Design the upper half of a folding rotor arm for a 58 g toy quadcopter. One design must serve all four corners; two arms fold 110° one way, two the other.

Measure from the pivot axis (X = 0) and the joint with the arm's lower half (Z = 0). The pivot post is 5.25 mm across at Z 0 and tapers 0.6° a side upward. The fork leaves 6.5 mm radius round the hub, and its upper ear covers the hub from Z 8 up. A sprung finger behind the hub, rising from Z −4.5 to 7.6, has a 1.9 mm nose with 52° flanks, resting 5.6 mm from the axis. It must hold the arm open and folded.

At X 20 stands a motor, 7 mm across and 20 mm long, front face at Z 9.4, shedding 1 W. The propeller hub begins at Z 10.9. Two 0.8 mm leads come up from below near X 14 and must leave round the pivot. The lower half is held from below at X 9.8 by a 1.4 mm tapping screw, whose tip reaches Z 3.7. Lift is 0.24 N; crashes are frequent. 400,000 a year.

At 400,000 a year and a gram or so each, this is an ABS injection moulding, open underneath so that motor and leads go in from below.

The bore follows the post's taper with 0.1 mm a side. Only a 12.4 mm band at the hub's top meets the finger. It has three notches about 0.35 mm deep, one for open and one for each folding direction, so one moulding fits every corner. The finger still presses by 0.2 mm when seated. From Z 0 to 3 a 7.5 mm sleeve leaves a groove in which the leads wind.

The beam is 7.2 mm wide with 1.1 mm walls, hollow for the leads. A boss at X 9.8 takes the lower half's screw.

Three lands at 6.93 mm grip the motor can, which stops against a lip. Between them a gap of 0.25 to 0.35 mm lets air pass, drawn in through three windows at the top. The pod ends at Z 10.4, 0.5 mm under the propeller.

The model, in CadQuery:

```python
"""Arm. Hub, beam and motor pod, from the seam up."""

import math
import cadquery as cq


def both_sides(points):
    return [*points, *((-x, y) for x, y in reversed(points))]


ARM_L = 20
FOLD = 110
WALL = 1
DRAFT, SLIGHT = 1, 0.6
NECK_L = 15
CUP_FLOOR = 15.5
POST_D = 5.3
PIVOT_PLAY = 0.1
FINGER_W = 4.6
FINGER_T = 1.55
FINGER_FACE = 1.9
DETENT, DETENT_RAMP, DETENT_PRELOAD = 0.7, 52, 0.2  # about 35 N mm turn an arm out of its notch
ARM_Z = 20
HUB_R, HUB_TOP, HUB_SKIRT_Z = 6.2, 7.75, 3
WAIST_R, BEAM_HOLLOW_X, BAND_Z = 5.15, 3.9, 6.2  # the detent finger touches only the band above the waist
BEAM_WALL = 1.1
BEAM_W, BEAM_UP, BEAM_DOWN, BEAM_FROM = 7.2, 6.5, 2.5, 5
POD_R = 5
POD_UP = 10.4
WINDOW_AT, WINDOW_W, WINDOW_Z = (0, 115, -115), 3.6, 5.7
LAND_AT, LAND_W, AIR_GAP = (58, 180, -58), 2.2, 0.35  # three lands grip the can, and air passes between them
ARM_SCREW_X = 9.8
MOTOR_D = 7
MOTOR_PRESS = 0.07
SCREW_PILOT = 1.1
BOSS_D = 3


def tan(degrees):
    return math.tan(math.radians(degrees))


def peg(d, z0, z1, draft=DRAFT, at=(0, 0)):
    """A drafted round boss or core pin, d across at z0, narrowing toward z1."""
    h = abs(z1 - z0)
    base, up = cq.Vector(*at, z0), cq.Vector(0, 0, z1 - z0)
    if draft:
        solid = cq.Solid.makeCone(d / 2, d / 2 - h * tan(draft), h, base, up)
    else:
        solid = cq.Solid.makeCylinder(d / 2, h, base, up)
    return cq.Workplane(obj=solid)


def block(x0, x1, y0, y1, z0, z1, draft=DRAFT):
    """A drafted rib or pocket with these sides at z0, narrowing toward z1."""
    s = abs(z1 - z0) * tan(draft)
    return (
        cq.Workplane("XY", origin=((x0 + x1) / 2, (y0 + y1) / 2, z0))
        .rect(x1 - x0, y1 - y0)
        .workplane(offset=z1 - z0)
        .rect(x1 - x0 - 2 * s, y1 - y0 - 2 * s)
        .loft(ruled=True)
    )


def beam_body(side, inset, x0, x1):
    """Half of the arm's round-shouldered beam, above (side 1) or below its seam."""
    high, half, past = (BEAM_UP if side > 0 else BEAM_DOWN) - inset, BEAM_W / 2 - inset, inset
    lean = tan(2 * DRAFT)
    return (
        cq.Workplane("YZ", origin=(x0, 0, 0))
        .polyline(both_sides([(half + past * lean, -side * past), (half - high * lean, side * high)]))
        .close()
        .extrude(x1 - x0)
        .edges("|X")
        .edges(">Z" if side > 0 else "<Z")
        .fillet((2.8 if side > 0 else 1.8) - inset)
    )


FINGER_FRONT = HUB_R - DETENT  # at its root, behind the pivot
ARM_BORE = POST_D + 2 * PIVOT_PLAY
SLEEVE_D = ARM_BORE + 2 * WALL


def finger_plan():
    """The detent finger's section: a nose with a flat face between two steep ramps, on a wide back."""
    nose = [(FINGER_FACE / 2, FINGER_FRONT), (FINGER_FACE / 2 + DETENT / tan(DETENT_RAMP), HUB_R)]
    return (
        cq.Workplane("XY")
        .polyline(both_sides([*nose, (FINGER_W / 2, HUB_R + 0.25), (FINGER_W / 2, FINGER_FRONT + FINGER_T)]))
        .close()
    )


def hub_relief():
    """What is cut away under the hub's band, but for the beam's root."""
    half = BEAM_W / 2 + 0.1
    return block(-NECK_L, BEAM_FROM + 0.2, -NECK_L, NECK_L, -1, BAND_Z).cut(
        block(0, NECK_L, -half, half, BAND_Z, HUB_SKIRT_Z)
    )


pod, lip = (ARM_L, 0), POD_UP - WALL

motor_air = peg(MOTOR_D + 2 * AIR_GAP, 0, lip, SLIGHT, pod)
for turn in LAND_AT:
    land = block(0, POD_R, -LAND_W / 2, LAND_W / 2, POD_UP, -1, SLIGHT)
    motor_air = motor_air.cut(land.rotate((0, 0, 0), (0, 0, 1), turn).translate((*pod, 0)))

arm = (
    peg(2 * POD_R, 0, POD_UP, 1.5 * DRAFT, pod)
    .faces(">Z")
    .edges()
    .fillet(0.8)
    .union(peg(2 * HUB_R, HUB_SKIRT_Z, HUB_TOP, SLIGHT).cut(hub_relief().cut(peg(2 * WAIST_R, BAND_Z, -1))))
    .union(beam_body(1, 0, BEAM_FROM, ARM_L))
    .cut(
        beam_body(1, BEAM_WALL, BEAM_HOLLOW_X, ARM_L - 2).cut(
            peg(MOTOR_D + 2 * (AIR_GAP + WALL), -1, POD_UP, -SLIGHT, pod)
        )
    )
    .union(peg(SLEEVE_D, 0, HUB_TOP - WALL / 2, -SLIGHT))
    .cut(peg(ARM_BORE - 0.05, 0, HUB_TOP, SLIGHT))
    .union(peg(BOSS_D, 0, BEAM_UP - WALL / 2, -SLIGHT, (ARM_SCREW_X, 0)))
    .cut(peg(SCREW_PILOT, 0, BEAM_UP - WALL, 0, (ARM_SCREW_X, 0)))
    .cut(peg(MOTOR_D - MOTOR_PRESS, 0, lip, 0, pod))  # seat of a 7 mm motor can
    .cut(peg(MOTOR_D + 0.5, 0, 1, 18, pod))  # lead-in
    .cut(motor_air)
    .cut(peg(MOTOR_D - 2 * WALL, lip, POD_UP, 0, pod))
)
for turn in WINDOW_AT:
    window = block(1, POD_R + 1, -WINDOW_W / 2, WINDOW_W / 2, WINDOW_Z, POD_UP + 1, -3 * DRAFT)
    arm = arm.cut(window.rotate((0, 0, 0), (0, 0, 1), turn).translate((*pod, 0)))

# detent notches, open and folded either way, so shallow that the finger still presses in them
shift = DETENT_PRELOAD + (ARM_Z + BAND_Z - CUP_FLOOR) * tan(SLIGHT)
notch = finger_plan().extrude(HUB_TOP - BAND_Z).translate((0, shift, BAND_Z))
for turn in (0, FOLD, -FOLD):
    arm = arm.cut(notch.rotate((0, 0, 0), (0, 0, 1), 90 + turn))

result = arm
```
